This screw closes a hand clamp: a sliding crossbar turns it, and its tip pushes a swivelling pad. Positions are from the fixed jaw's face, along the axis, with the clamp shut.

- Pad: a 7.7 mm round socket whose floor is at 3.6 mm. Its lip, closed to 6.4 mm after fitting, ends at 10 mm. The pad must tilt at least 10° and turn freely.
- Nut: from 85 to 103.5 mm, countersunk 1.5 mm at both ends; right-hand 12 × 2.5 mm trapezoidal thread, 15° flanks, 11 mm pitch diameter, 10 mm bore. The tip enters through it.
- Travel: 82 mm, with five turns engaged at 75 mm.
- Crossbar: 6 mm rod with 8 mm knobs, sliding across the axis at least 115 mm from the jaw.
- Load: 4.5 kN thrust with 6.4 N m, on faces that slope up to 8°; 11 kN in abuse may deform it, not snap it.
- Damp workshops, occasional oil, low cost.
- Quantity: 20,000 a year.

Everything fits inside a 12 mm bar, so one lathe can turn, thread and part off the screw. Drawn C45 gives a proof stress of 500 MPa without heat treatment.

The tip is a 7.5 mm ball, which leaves 0.2 mm of play in the socket and passes the nut's bore. Behind it the neck is 5 mm: thin enough for 13.4° of tilt, thick enough to carry 4.5 kN at 230 MPa in line. On a face that slopes 8° and gives the pad no grip, a side push of 0.63 kN bends it as well, to 480 MPa where the shoulder's radius begins, which is only just under the proof stress. On thin work that push would also bend the thread where it leaves the nut, 79 mm from the ball: 660 MPa in the 9.5 mm core, which yields. Only friction under the pad prevents this: at 0.1, as on oily steel, 0.18 kN of side push is left, and the core carries 230 MPa. In line the neck yields at 9.8 kN, so the worst abuse squashes it a little. Radii of 1.2 mm ease both ends of the neck. A small centre hole in the ball holds oil.

The thread and its run-out take 102.5 mm, enough to fill the nut when shut and keep five turns at 75 mm. The groove is cut with 0.2 mm of play on the pitch diameter for the zinc. The 11 mm head has a 6.3 mm cross hole, so the rod slides but the knobs cannot pass.

The part in CadQuery (millimetres):

```python
"""Screw. Z runs from the end of the head to the ball; with the clamp shut, Z = 0 is 130.85 mm from the fixed jaw's face."""

from math import atan, cos, degrees, radians, sqrt, tan
import cadquery as cq

THREAD_D, PITCH, FLANK = 12, 2.5, 15
CORE_D, ROOT_W, CREST_R = 9.5, 0.9, 0.45          # this root leaves 0.2 of play on the pitch diameter, for the zinc
HEAD_D, HEAD_L, HEAD_CHAMFER = 11, 15, 0.6
HOLE_D, HOLE_Z = 6.3, 8
THREAD_L, RUN_OUT, TIP_CHAMFER = 41 * PITCH, 2 * PITCH, 1
NECK_D, NECK_R = 5, 1.2
BALL_D, NECK_L = 7.5, 6                           # the ball, and its centre from the shoulder
CENTRE_D = 2                                      # a 60 degree centre hole in the ball, which holds oil
SHOULDER_Z = HEAD_L + THREAD_L
BALL_Z = SHOULDER_Z + NECK_L
TIP_Z = BALL_Z + BALL_D / 2


def thread_groove(root_r, z, cone=0):
    """One turn of the groove from z upward, with the rounding of both crests; on a cone it runs out."""
    depth = (THREAD_D - CORE_D) / 2 + 0.05
    mouth = ROOT_W / 2 + depth * tan(radians(FLANK))
    half = [(0, ROOT_W / 2), (depth, mouth), (depth, mouth + 0.4), (depth + 0.2, mouth + 0.4)]
    points = [(r, -w) for r, w in half] + half[::-1]
    crests = cq.selectors.BoxSelector((depth - 0.1, -mouth - 0.1, -1), (depth + 0.1, mouth + 0.1, 1))
    section = cq.Sketch().polygon(points + points[:1]).vertices(crests).fillet(CREST_R)
    lead = PITCH / cos(radians(cone))             # along the flank of the cone
    # makeHelix takes an angle of 360 for a cylinder
    helix = cq.Wire.makeHelix(lead, lead, root_r, cq.Vector(0, 0, z), angle=cone or 360)
    return cq.Workplane("XZ", origin=(root_r, 0, z)).placeSketch(section).sweep(helix, isFrenet=True)


def screw_profile():
    """Half section before threading: head, run-out cone, shank, shoulder, neck and ball."""
    ball_r, neck_r, crest_r, head_r = BALL_D / 2, NECK_D / 2, THREAD_D / 2, HEAD_D / 2
    return (
        cq.Workplane("XZ")
        .moveTo(0, 0)
        .lineTo(head_r - HEAD_CHAMFER, 0)
        .lineTo(head_r, HEAD_CHAMFER)
        .lineTo(head_r, HEAD_L)
        .lineTo(crest_r, HEAD_L + RUN_OUT)
        .lineTo(crest_r, SHOULDER_Z - TIP_CHAMFER)
        .lineTo(crest_r - TIP_CHAMFER, SHOULDER_Z)
        .lineTo(neck_r, SHOULDER_Z)
        .lineTo(neck_r, BALL_Z - sqrt(ball_r**2 - neck_r**2))
        .threePointArc((ball_r, BALL_Z), (0, TIP_Z))
        .close()
    )


# The shop's dies roll no trapezoidal form, so the thread is cut and its crests are rounded like rolled ones
climb = (HEAD_D - CORE_D) / 2 / RUN_OUT
run_out = [thread_groove(HEAD_D / 2 - climb * z, HEAD_L + z, -degrees(atan(climb))) for z in (0, PITCH)]
turn = thread_groove(CORE_D / 2, HEAD_L + RUN_OUT)
turns = [turn.translate((0, 0, k * PITCH)) for k in range(round((THREAD_L - RUN_OUT) / PITCH) + 1)]

# Both ends of the neck are the smallest circles of the blank
screw = (
    screw_profile()
    .revolve(360, (0, 0, 0), (0, 1, 0))
    .edges(cq.selectors.RadiusNthSelector(0))
    .fillet(NECK_R)
)
for groove in run_out + turns:
    screw = screw.cut(groove)

hole = cq.Workplane("XZ", origin=(0, 0, HOLE_Z)).circle(HOLE_D / 2).extrude(HEAD_D, both=True)
centre_l = CENTRE_D * cos(radians(30))
centre = cq.Solid.makeCone(0, CENTRE_D / 2, centre_l, cq.Vector(0, 0, TIP_Z - centre_l))

result = screw.cut(hole).cut(cq.Workplane(obj=centre))
```
